Two side frames carry the rollers of a scrap cable stripper. Two equal bars below the feed roller set the distance between the frames and hold them parallel. Design that bar.

- The frames' inner faces stand 320 mm apart. Sliding blocks between them run with about 0.1 mm of end play, so both bars must match in length and have square ends.
- The bars lie 46 mm in front of and behind the roller's axis, and 42 mm below it.
- The roller is 88 mm in diameter. Plates close the head 60 mm in front of and behind its axis. This leaves a radius of 14 mm round each bar's axis.
- Each frame is 30 mm thick, with an 11 mm hole on the bar's axis for an M10 by 45 bolt from outside. The bolt clamps with about 25 kN.
- Copper chips fall on the bars.
- 600 a year.

What matters is the length between two square faces. A plain round bar of S235, faced on the lathe to 320 mm, gives that with the least work, and chips slide off it.

The diameter follows from the clamping force. Round the frame's 11 mm hole, a 20 mm bar with 0.5 mm chamfers bears on a ring from 11 to 19 mm, or 188 mm². The bolt's 25 kN presses on it with 133 MPa, well under the steel's yield of 235 MPa. A 16 mm bar would bear on only 82 mm² and see 305 MPa, so its ends would crush and the frames would creep together. At 20 mm the bar still clears the front and rear plates by 4 mm.

Each end is tapped M10, 20 mm deep. A 45 mm bolt passes 30 mm of frame and enters 15 mm, so it pulls the frame tight before it reaches the bottom of the thread.

The part in build123d (millimetres):

```python
"""Tie bar, drawn upright with its middle at the origin."""

from build123d import *

STAND_HALF = 190  # from the machine's middle to the side frames' outer faces
FRAME_THICK = 30
FRAME_INNER = STAND_HALF - FRAME_THICK
TIE_D = 20
TIE_TAP = 20
EDGE = 0.5  # chamfer on the bar's outer edges
PITCH = {4: 0.7, 5: 0.8, 6: 1, 8: 1.25, 10: 1.5, 12: 1.75, 16: 2}
TAP_RUN_OUT = 2  # pitches of drilled hole under a blind thread
PX = (1, 0, 0)
NX = (-1, 0, 0)
PY = (0, 1, 0)
DOWN = (Align.CENTER, Align.CENTER, Align.MAX)
SIDES = (-1, 1)


def facing(at, way, turn=0):
    """A place whose z points along way, turned about it."""
    across = PY if way[0] else NX if way[1] > 0 else PX
    return Plane(at, across, way).location * Rot(0, 0, turn)


def drill(d, depth, face, *points):
    """Holes into the face that looks that way."""
    with Locations(*[facing(p, face) for p in points]):
        Cylinder(d / 2, depth, align=DOWN, mode=Mode.SUBTRACT)


def tap_drill(d):
    return round(d - PITCH[d], 1)


def tap(d, depth, face, *points):
    """Blind tapped holes."""
    drill(d, depth, face, *points)
    drill(tap_drill(d), depth + TAP_RUN_OUT * PITCH[d], face, *points)


with BuildPart() as bar:
    Cylinder(TIE_D / 2, 2 * FRAME_INNER)
    chamfer(bar.edges().filter_by(GeomType.CIRCLE), EDGE)
    for side in SIDES:
        tap(10, TIE_TAP, (0, 0, side), (0, 0, side * FRAME_INNER))

result = bar.part
```
